A wardrobe 2.1 m high needs two of these to keep it from tipping forwards. Each ties the top board to the wall behind.

Take as datum the line where the wardrobe's rear plane meets the top board's upper face. Two 3.5 mm pan-head screws go down into the board, 20 mm apart and 24 mm in front of that line. The wall may be right at the rear plane or, where there is a skirting board, up to 25 mm behind it. The same bracket must suit both, without new holes in the board. One 6 mm wall screw holds it; a hand screwdriver has to reach it from above the board. The wardrobe's sides stand 80 mm above the board and should hide the bracket.

The pull is 60 N per bracket, forwards. Dry room. We need 40,000 a year.

An angle does the job: a foot on the board and a leg up the wall. It is blanked and bent in a die from 2 mm galvanised DX51D, 40 mm wide, so it needs no plating afterwards.

The skirting decides the foot. Its two slots are 4 mm wide and let the bracket slide 30 mm back over its screws, which covers the 25 mm asked for. The foot is 64 mm long, which leaves 8 mm of metal beyond the slots.

The wall hole is 6.5 mm, 40 mm above the board, where a screwdriver clears the foot. The leg ends at 52 mm, well under the 80 mm that the sides hide.

The height of the hole is also the lever: 60 N × 39 mm. Over a skirting board the slotted part of the foot sees all of it; 32 × 2 mm of metal (21.3 mm³) gives about 110 MPa, which this soft sheet takes.

The model, in CadQuery:

```python
"""Wall bracket."""

import cadquery as cq

CLEAR_D = 4
BRACKET_W, BRACKET_T, BRACKET_FOOT, BRACKET_UP, WALL_HOLE_D, WALL_HOLE_Z = 40, 2, 64, 52, 6.5, 40
BRACKET_SCREWS, BRACKET_REACH = [(s * 10, -24) for s in (-1, 1)], 30  # its slots let a bracket reach over a skirting board
GUIDE_CORNER = 2


def make_strap(width, t, foot, up, radius, corner):
    """An L-shaped strip, bent at one inner radius, with clipped corners."""
    return (
        cq.Workplane("YZ")
        .polyline([(0, 0), (0, up), (-t, up), (-t, t), (-foot, t), (-foot, 0)])
        .close()
        .extrude(width / 2, both=True)
        .edges("|X and >Y and <Z")
        .fillet(radius + t)
        .edges(cq.selectors.NearestToPointSelector((0, -t, t)))
        .fillet(radius)
        .edges("(|Y and >Z) or (|Z and <Y)")
        .chamfer(corner)
    )


def bracket_slots():
    return (
        cq.Workplane("XY")
        .pushPoints([(x, y - BRACKET_REACH / 2) for x, y in BRACKET_SCREWS])
        .slot2D(BRACKET_REACH + CLEAR_D, CLEAR_D, 90)
        .extrude(BRACKET_T)
    )


wall_hole = cq.Workplane("XZ", origin=(0, 0, WALL_HOLE_Z)).circle(WALL_HOLE_D / 2).extrude(BRACKET_T)

result = (
    make_strap(BRACKET_W, BRACKET_T, BRACKET_FOOT, BRACKET_UP, BRACKET_T, GUIDE_CORNER)
    .cut(bracket_slots())
    .cut(wall_hole)
)
```
